Design the front cover for a drone's forward range sensor. The sensor is screwed to a flat 2 mm back plate, which will be cut to the cover's outline.

From the plate's front face and the middle between the sensor's eyes:
- sensor body 162 wide, 32 high and 16 mm deep; a plug on its top, 38 mm left of the middle, reaches 23 mm above the eyes' line;
- two round eyes, 30.6 mm in diameter, at 64 mm to each side; their cylindrical rims end 28 mm from the plate and must look out freely;
- a 6 mm cable leaves at the left end, 11 mm below the eyes' line and 5 mm ahead of the plate;
- another housing begins 61 mm above the eyes' line.

The cover is fixed from behind, so that no screw shows or collects residue at the front. It lives in sun, rain and spray mist, and comes off for sensor repairs. 500 a year.

Sun and spray point to ASA, which keeps its strength outdoors. I mould the cover as an open tray parted at its rim, with 2 mm walls and 1° of draft.

It is 26 mm deep, so the eyes' rims stand 2 mm proud and the face can't shade them. The 31 mm holes leave 0.2 mm round each eye. The outline is 194 mm wide, 43 mm high at the ends and fuller in the middle, where it makes room for screw bosses above and below the sensor.

Four bosses stand on the inside of the face: two at the ends, 88 mm out, and two on the centre line at 21 mm above and 24 mm below. All clear the sensor's body by more than 1 mm. Their blind holes take 3.5 mm tapping screws through the back plate, so the face stays closed.

A 10 mm notch in the left rim lets the cable out, and the cover lifts off without unplugging it.

Rain and mist get in at this notch and round the eyes, and without a drain about 16 mm of water could stand in the belly below the notch. So the rim has a second notch, 5 mm wide and 5 mm deep, at its lowest point on the centre line. It cuts right through the wall, and the draft slopes the belly's floor toward it.

The part in CadQuery (millimetres):

```python
"""Sensor case."""

import cadquery as cq

SIDES = (1, -1)
DRAFT = 1
pair = lambda *points: [(side * x, y) for x, y in points for side in SIDES]
BAR_W = 194
BAR_END_H = 43
BAR_ARCH = 30
BAR_KEEL = 35
BAR_DEPTH = 26
BAR_EYES = pair((64, 0))
BAR_BOSSES = [(0, 21), (0, -24), *pair((88, 0))]
BAR_EYE_D = 31
CASE_WALL = 2


def outline(points):
    """A face through (x, y) corners; a third number rounds that corner."""
    sketch = cq.Sketch().polygon([p[:2] for p in points + points[:1]])
    for x, y, radius in (p for p in points if len(p) > 2):
        sketch = sketch.vertices(cq.NearestToPointSelector((x, y, 0))).fillet(radius).reset()
    return sketch


def bar_outline(inset=0):
    w, h = BAR_W / 2 - inset, BAR_END_H / 2 - inset
    return outline([
        (w, -h, 6 - inset),
        (w, h, 6 - inset),
        (0, BAR_ARCH + 2 - inset, 500),
        (-w, h, 6 - inset),
        (-w, -h, 6 - inset),
        (0, inset - BAR_KEEL - 1, 150),
    ])


def case_notch(x, y, width):
    profile = outline([
        (y - width / 2 - 0.6, 0),
        (y + width / 2 + 0.6, 0),
        (y + width / 2, width + 1, 3),
        (y - width / 2, width + 1, 3),
    ])
    return cq.Workplane("YZ").workplane(offset=x).placeSketch(profile).extrude(4, both=True)


def drain_notch():
    """It lets water out at the rim's lowest point."""
    profile = outline([(-2.8, 0), (2.8, 0), (2.5, 5, 1.5), (-2.5, 5, 1.5)])
    return cq.Workplane("XZ").workplane(offset=BAR_KEEL).placeSketch(profile).extrude(4, both=True)


def cones(points, r1, r2, height):
    cone = cq.Solid.makeCone(r1, r2, height)
    return cq.Workplane("XY").pushPoints(points).eachpoint(lambda loc: cone.moved(loc), True)


BAR_NOTCH_Y = -11
BAR_NOTCHES = [(-BAR_W / 2, BAR_NOTCH_Y, 10)]

cavity = cq.Workplane("XY").placeSketch(bar_outline(CASE_WALL)).extrude(BAR_DEPTH - CASE_WALL, taper=DRAFT)
eyes = (
    cq.Workplane("XY")
    .workplane(offset=BAR_DEPTH - CASE_WALL)
    .pushPoints(BAR_EYES)
    .circle(BAR_EYE_D / 2)
    .extrude(CASE_WALL)
)

case = (
    cq.Workplane("XY")
    .placeSketch(bar_outline())
    .extrude(BAR_DEPTH, taper=DRAFT)
    .faces(">Z")
    .edges()
    .fillet(2.5)
    .cut(cavity)
    .union(cones(BAR_BOSSES, 3.3, 3.7, BAR_DEPTH - 1))
    .cut(cones(BAR_BOSSES, 1.45, 1.2, BAR_DEPTH - 4))  # for a tapping screw 3.5
    .cut(eyes)
)
for notch in BAR_NOTCHES:
    case = case.cut(case_notch(*notch))
case = case.cut(drain_notch())

result = case
```
